A drone's camera gimbal, about 0.3 kg, hangs on four silicone dampers, and this part joins the dampers to the gimbal's first motor. The dampers' necks are 7 mm across with a groove for a 2 mm plate, at 23.5 mm sideways and 26.5 mm fore and aft of the pan axis. Below, the motor is 28 mm across, with three M2 threads on an 18 mm circle and a hollow shaft for a bundle of 1 mm leads from above. A pin on the turning arm beneath circles the axis at 16.6 mm, its top 0.5 mm under the plate; with the camera looking ahead it stands 7 mm to the left and 15 mm to the rear of the axis. Something here must stop it, past 150° to each side, against the motor's peak of 0.08 N m. Room is 90 × 80 mm. Outdoor use, 100 a year.

The dampers' grooves call for a 2 mm plate, and the load is small: even 10 g in a hard landing is only 30 N over four dampers. Phenolic laminate is light, stiff enough and rustproof, and routing needs no tool at 100 a year.

The outline is 80 × 68 mm with its corners cut by 9 mm. That keeps a rim round the four 7 mm damper holes, through which the silicone necks are pulled. An 8 mm hole in the middle lets the leads drop into the motor's shaft, with three 2.4 mm screw holes around it. A notch is cut into the front edge and another into the rear.

One more 2.4 mm hole lies 7 mm to the right and 15 mm to the front, on the pin's circle and opposite the pin when the camera looks ahead. An M2 screw goes in from below, and its head stands in the pin's path and ends the travel. The peak torque pushes on it with 0.08 N m / 0.0166 m = 5 N.

CAD program (build123d, mm):

```python
"""Swing plate."""

import math
from build123d import *

CLEAR = {2: 2.4, 2.5: 2.9, 3: 3.4, 4: 4.5, 5: 5.5}
T = 2
CRADLE, CRADLE_CORNER, CRADLE_EYE = (80, 68), 9, 8
DAMPER = (23.5, 26.5)
DAMPER_NECK = 7
GM_D = 28
GM_PCD = 18
GM_ANGLES = (60, 180, 300)
PAN_STOP = (7, 15)
SIDES = (1, -1)


def sin(angle):
    return math.sin(math.radians(angle))


def cos(angle):
    return math.cos(math.radians(angle))


def four(x, y, about=(0, 0)):
    return [(about[0] + i * x, about[1] + j * y) for i in SIDES for j in SIDES]


def circle(radius, angles):
    return [(radius * cos(a), radius * sin(a)) for a in angles]


def holes(points, d=CLEAR[3]):
    with Locations(*points):
        Circle(d / 2, mode=Mode.SUBTRACT)


GM_SCREWS = circle(GM_PCD / 2, GM_ANGLES)


def cradle_plan():
    with BuildSketch() as plan:
        Rectangle(*CRADLE)
        chamfer(plan.vertices(), CRADLE_CORNER)
        fillet(plan.vertices(), 3)
        holes(four(*DAMPER), DAMPER_NECK)
        holes([(0, 0)], CRADLE_EYE)
    return plan.sketch


with BuildPart() as plate:
    with BuildSketch():
        add(cradle_plan())
        with Locations((0, CRADLE[1] / 2), (0, -CRADLE[1] / 2)):
            RectangleRounded(DAMPER[0], CRADLE[1] - 1.5 * GM_D, 6, mode=Mode.SUBTRACT)
        holes([*((y, x) for x, y in GM_SCREWS), (-PAN_STOP[0], -PAN_STOP[1])], CLEAR[2])
    extrude(amount=T)

result = plate.part
```
